Behind the plug connectors of a factory robot lies a hollow sheet-steel arm full of cables. Fitters reach them through two openings in its rear face; this part closes both.

- Openings: each 170 x 120 mm, corner radius 20, centres 230 mm apart on one level line.
- Face: flat, 3 mm steel, painted. Free room around the midpoint between the openings: 445 x 200 mm.
- Threads behind the face: M6, two rows at 75 mm above and below that midpoint, five to a row at 100 mm pitch.
- Load: an occasional knock or a knee; no structural duty.
- Keeps out dust and stray hands; opened only with a tool.
- Quantity: 12 a year.

One cover for both openings means one part to take off and one to lose. It is a flat S235 sheet of 430 x 175 x 2 mm, laser-cut and painted.

The openings together span 400 x 120 mm, so the sheet overlaps them by 15 mm at the ends and 27.5 mm above and below. That covers the gap and gives the screws their land.

Ten 6.6 mm holes match the M6 threads. With a screw every 100 mm, a 2 mm sheet lies flat against the face without folded edges, and a knock between the screws meets only a short span. The outer corners have an 8 mm radius, so they do not catch sleeves. A fold or a hinge would add work and do nothing more here.

The part in CadQuery (millimetres):

```python
"""Hatch."""

import cadquery as cq

CLEAR = {3: 3.4, 4: 4.5, 5: 5.5, 6: 6.6, 8: 9, 10: 11, 12: 13.5, 16: 17.5, 24: 25}
HATCH = (430, 175, 2)
HATCH_SCREWS, HATCH_ROWS = (-200, -100, 0, 100, 200), (-75, 75)


def hatch_screws():
    return [(x, y) for x in HATCH_SCREWS for y in HATCH_ROWS]


result = (
    cq.Workplane("XY")
    .box(*HATCH, centered=(True, True, False))
    .edges("|Z")
    .fillet(8)
    .cut(
        cq.Workplane("XY")
        .pushPoints(hatch_screws())
        .circle(CLEAR[6] / 2)
        .extrude(HATCH[2])
    )
)
```
